- **Job:** seal on oily sheet metal, grip it and pass the load to a metal insert. Heights are from the free sealing edge, z = 0, on the cup's axis.
- **Insert:** underside at z = 11. Two 31 mm collars at z = 11 to 12.5 and 14.5 to 16, with a 28 mm groove between; above them a 29 mm flange to z = 18.2. A 6.5 mm air hole runs through its middle.
- **Room:** a spanner needs everything above z = 18.8 clear. When gripping, stay inside a 62 mm circle.
- **Motion:** the insert sinks 5 mm towards the sheet, then must stop firmly. Sheet of 0.7 mm must not be dished.
- **Load:** 100 N of suction at -0.6 bar; 78 N sideways on dry sheet, 55 N on oiled.
- **Environment:** drawing oil, up to 60 °C.
- **Quantity:** 20,000 a year.

Oil rules out silicone and natural rubber, so this is nitrile, 60 Shore A, injected and cured round the insert. At -0.6 bar, 100 N needs a 46.1 mm circle. The oil groove's inner edge is 46.6 mm across, and eight drains keep the groove under vacuum.

Outside the groove, a bead of 0.8 mm radius seals. The groove's sharp edges cut through the oil film. The skirt is about 1.2 mm thick over the groove and thickens inward, so the lip bends first.

Ribs end the stroke and carry thin sheet on a bed 35 mm across. The bed's rim is 0.3 mm lower than its middle and lands first, at 4.7 mm. Chevron cuts let oil out and add edges.

The hub is 37.5 mm across, which leaves 3.25 mm of rubber round the collars, and its top at z = 18 clears the spanner. The 7.2 mm air hole doubles as the gate: rubber enters all round it, so no knit line crosses the lip.

The part in CadQuery (millimetres):

```python
"""Cup."""

import math
import cadquery as cq

SHOULDER_Z = 28
STROKE = 5  # until the cleats carry the sheet
LIP_D = 52  # free; the flattened skirt spreads to 56
BEAD_R = 0.8
BEAD_BLEND = 0.5
HUB_D = 37.5
HUB_TOP = 18
HUB_FOOT = 8.3
HUB_EDGE = 0.5
HUB_BLEND = 2
SKIRT_R = 30  # the dome of the skirt's outside
LIP_ANGLE = 40  # of the lip's inner face to the sheet
LIP_FACE = 4.2  # its straight length, from the bead
CEILING_Z = 9.4
RECESS_D = 9.8
RECESS_Z = 10.2
AIR_HOLE_D = 7.2  # the rubber is gated all round this hole, and the gate is cut out
OIL_START = 0.9  # from the bead, along the lip's face
OIL_W = 0.9
OIL_DEPTH = 0.4
DRAINS = 8
DRAIN_W = 0.8
DRAIN_DEPTH = 0.35
DRAIN_END_R = 16.5
RAYS = 16
RAY_STEP = 360 / RAYS
BED_R = 17.5
BED_STEP = 0.3  # a gripping edge at the rim, up to a ledge that runs out in the bell
BED_DROP = 0.3  # the bed is a shallow cone, whose rim lands first
RIB_W = 3.7
SHORT_RIB_W = 2.7
LONG_START_R = 5
DIAGONAL_START_R = 7.5
SHORT_START_R = 12.4
LONG_TIPS_R = (8.6, 13.7)
DIAGONAL_TIP_R = 12.2
CHEVRON_ANGLE = 100
CHEVRON_W = 1.1
CHEVRON_DEPTH = 1
NOTCH_R = 2.3
INSERT_Z = 11
INSERT_H = SHOULDER_Z - INSERT_Z
BOSS_D = 25
FLANGE_D = 29
FLANGE_TOP = 7.2
FLANGE_EDGE = 0.2
STEP_BLEND = 0.3
COLLAR_D = 31  # two collars key into the rubber
COLLAR_H = 1.5
COLLAR_EDGE = 0.3
KEY_D = 28  # the groove between the collars
KEY_W = 2
COLLARS_TOP = 2 * COLLAR_H + KEY_W


def heading(degrees):
    """Unit vector in a sketch."""
    return cq.Vector(math.cos(math.radians(degrees)), math.sin(math.radians(degrees)))


BEAD_CENTRE = cq.Vector(LIP_D / 2 - BEAD_R, BEAD_R)


def lip_point(along, deep=0):
    """Radius and height of a point so far up the lip's inner face, and so deep in the rubber."""
    return BEAD_CENTRE + heading(180 - LIP_ANGLE) * along + heading(90 - LIP_ANGLE) * (deep - BEAD_R)


def corner(point):
    """Selector of a sketch's vertex at a point."""
    return cq.selectors.NearestToPointSelector(cq.Vector(point).toTuple())


def insert_body():
    """The insert's turned outside: two collars, flange and boss. The rubber is moulded round it."""
    collar, key, flange, boss = COLLAR_D / 2, KEY_D / 2, FLANGE_D / 2, BOSS_D / 2
    section = (
        cq.Sketch()
        .polygon([
            (0, 0), (collar, 0), (collar, COLLAR_H), (key, COLLAR_H), (key, COLLAR_H + KEY_W), (collar, COLLAR_H + KEY_W),
            (collar, COLLARS_TOP), (flange, COLLARS_TOP), (flange, FLANGE_TOP), (boss, FLANGE_TOP), (boss, INSERT_H), (0, INSERT_H),
            (0, 0),
        ])
        .vertices(corner((collar, 0)) + corner((collar, COLLARS_TOP)))
        .chamfer(COLLAR_EDGE)
        .reset()
        .vertices(corner((flange, FLANGE_TOP)))
        .chamfer(FLANGE_EDGE)
        .reset()
        .vertices(corner((flange, COLLARS_TOP)) + corner((boss, FLANGE_TOP)))
        .fillet(STEP_BLEND)
        .reset()
    )
    return cq.Workplane("XZ").placeSketch(section).revolve()


def drain_grooves():
    """The radial grooves that put the oil groove under vacuum, each midway between two rays."""
    floor_start = lip_point(OIL_START + OIL_W / 2, DRAIN_DEPTH)
    slots = (
        cq.Workplane()
        .polarArray((DRAIN_END_R + LIP_D / 2) / 2, -RAY_STEP / 2, 360, DRAINS)
        .slot2D(LIP_D / 2 - DRAIN_END_R, DRAIN_W)
        .extrude(HUB_TOP)
    )
    return (
        cq.Workplane("XZ")
        .polyline([floor_start, lip_point(LIP_FACE, DRAIN_DEPTH)])
        .tangentArcPoint((RECESS_D / 2, CEILING_Z + DRAIN_DEPTH), relative=False)
        .lineTo(RECESS_D / 2, 0)
        .lineTo(floor_start.x, 0)
        .close()
        .revolve()
        .intersect(slots)
    )


def chevron():
    """A cut across a rib: sharp at the outer block's tip, which is the origin, and round in the inner block."""
    arm = NOTCH_R / math.tan(math.radians(CHEVRON_ANGLE / 2))
    horn = NOTCH_R - CHEVRON_W
    return (
        cq.Workplane()
        .polyline([(horn, NOTCH_R), (arm, NOTCH_R), (0, 0), (arm, -NOTCH_R), (horn, -NOTCH_R)])
        .threePointArc((-CHEVRON_W, 0), (horn, NOTCH_R))
        .close()
        .val()
    )


def cleats():
    """28 blocks that carry the sheet; the gaps between them keep the air's way open."""
    rows = (  # start radius, width, count, first ray
        (LONG_START_R, RIB_W, RAYS // 4, 0),
        (DIAGONAL_START_R, RIB_W, RAYS // 4, 2 * RAY_STEP),
        (SHORT_START_R, SHORT_RIB_W, RAYS // 2, RAY_STEP),
    )
    rim_z = STROKE - BED_DROP
    ledge_z = rim_z + BED_STEP
    cut = chevron()
    # The bed, with the step and the ledge at its rim
    bed = (
        cq.Workplane("XZ")
        .polyline([
            (RECESS_D / 2, STROKE), (BED_R, rim_z), (BED_R, ledge_z), (HUB_D / 2, ledge_z), (BED_R, RECESS_Z), (RECESS_D / 2, RECESS_Z),
        ])
        .close()
        .revolve()
    )
    # Ribs with round inner ends
    slots = cq.Workplane()
    for start, width, count, first in rows:
        slots = slots.polarArray((start + LIP_D / 2) / 2, first, 360, count).slot2D(LIP_D / 2 - start, width)
    ribs = bed.intersect(slots.extrude(RECESS_Z))
    # Chevrons let the oil out and add gripping edges
    chevrons = cq.Workplane()
    for tip, first in [(tip, 0) for tip in LONG_TIPS_R] + [(DIAGONAL_TIP_R, 2 * RAY_STEP)]:
        chevrons = chevrons.polarArray(tip, first, 360, RAYS // 4).eachpoint(lambda loc: cut.moved(loc), True)
    return ribs.cut(chevrons.extrude(STROKE + CHEVRON_DEPTH))


drains, ribs = drain_grooves(), cleats()
hub_edge, hub_foot = (HUB_D / 2, HUB_TOP), (HUB_D / 2, HUB_FOOT)
waist = BEAD_CENTRE + cq.Vector(0, BEAD_R)
outline = (
    cq.Workplane()
    # Lip: round bead, oil groove with two sharp edges, straight face
    .moveTo(waist.x, waist.y)
    .threePointArc((LIP_D / 2, BEAD_R), lip_point(0))
    .polyline(
        [
            lip_point(OIL_START), lip_point(OIL_START, OIL_DEPTH),
            lip_point(OIL_START + OIL_W, OIL_DEPTH), lip_point(OIL_START + OIL_W), lip_point(LIP_FACE),
        ],
        includeCurrent=True,
    )
    # Bell
    .tangentArcPoint((RECESS_D / 2, CEILING_Z), relative=False)
    # Recess, air hole and hub
    .polyline(
        [(RECESS_D / 2, RECESS_Z), (AIR_HOLE_D / 2, RECESS_Z), (AIR_HOLE_D / 2, HUB_TOP), hub_edge, hub_foot],
        includeCurrent=True,
    )
    # Skirt
    .radiusArc(waist, SKIRT_R)
    .close()
    .val()
)
section = (
    cq.Sketch()
    .face(outline)
    .vertices(corner(hub_edge))
    .fillet(HUB_EDGE)
    .reset()
    .vertices(corner(hub_foot))
    .fillet(HUB_BLEND)
    .reset()
    .vertices(corner(waist))
    .fillet(BEAD_BLEND)
    .reset()
)
result = (
    cq.Workplane("XZ")
    .placeSketch(section)
    .revolve()
    .cut(drains)
    .union(ribs)
    .cut(insert_body().translate((0, 0, INSERT_Z)))
)
```
